Under the tail of a 110 g toy car, a pair of brackets carries the rear axle, a 2 mm steel rod that turns in them with its wheels. The axle's centre lies 4 mm below the underside of a 3 mm plywood plate and 15 mm above the floor. Each bracket enters the plate from below through two slots of 2.92 x 5.92 mm, 6 mm before and behind the axle, and is pressed in by a child without glue. It bears about 0.3 N of weight and, when the car is shoved sideways at a wheel, up to 20 N along the axle and 9 N pulling it down. Yearly need: 100,000.

At 0.3 N and toy speeds, plain wood is bearing enough, so the bracket is laser cut from 3 mm plywood and needs no bush. The bore is 2.5 mm, half a millimetre over the axle, so that it still turns freely if the two brackets stand slightly out of line.

A shoulder 22 mm long bears against the plate, 4 mm above the bore's centre, and sets the axle's height. From there the outline tapers to a rounded foot that leaves 3.75 mm of wood under the bore.

Two tabs, 6 mm long with 0.2 mm barbs at their ends, hold it in the slots. A 20 N shove acts 4 mm below the plate: 80 N·mm on two tab roots of 6 x 3 mm, or 4.4 MPa, which is little for plywood. How well the barbs hold against the 9 N pull is to be tested.

The part in CadQuery (millimetres):

```python
"""Axle bracket. Flat: the bore at the origin, the shoulder against the plate above it."""

import cadquery as cq

PLY = 3.0
DECK = 22.0  # top of the plate above the floor
UNDERSIDE = DECK - PLY
TAB_BARB = 0.2  # on each end of a tab, drawn as cut and crushed as it goes in
BRACKET_L = 22.0
BRACKET_R = 5.0
BRACKET_BORE = 2.5
BRACKET_TABS, BRACKET_TAB_L, BRACKET_END = (-6.0, 6.0), 6.0, 2.5
REAR_D = 30.0
REAR_Z = REAR_D / 2


def tab(length):
    """A tenon below y = 0, with a barb on each end that runs out into a lead-in."""
    end = [(length / 2, 0), (length / 2, -1.2), (length / 2 + TAB_BARB, -1.6), (length / 2 - 0.3, -PLY)]
    return cq.Workplane("XY").polyline([(-x, y) for x, y in end] + end[::-1]).close().extrude(PLY)


shoulder = UNDERSIDE - REAR_Z
part = (
    cq.Workplane("XY")
    .polyline([
        (-BRACKET_L / 2, shoulder), (-BRACKET_L / 2, shoulder - BRACKET_END), (-BRACKET_R, -BRACKET_R), (BRACKET_R, -BRACKET_R),
        (BRACKET_L / 2, shoulder - BRACKET_END), (BRACKET_L / 2, shoulder),
    ])
    .close()
    .extrude(PLY)
    .edges("|Z").edges("<Y").fillet(BRACKET_R)
)
for x in BRACKET_TABS:
    part = part.union(tab(BRACKET_TAB_L).rotate((0, 0, 0), (0, 0, 1), 180).translate((x, shoulder, 0)))

result = part.faces(">Z").workplane(origin=(0, 0, 0)).hole(BRACKET_BORE)
```
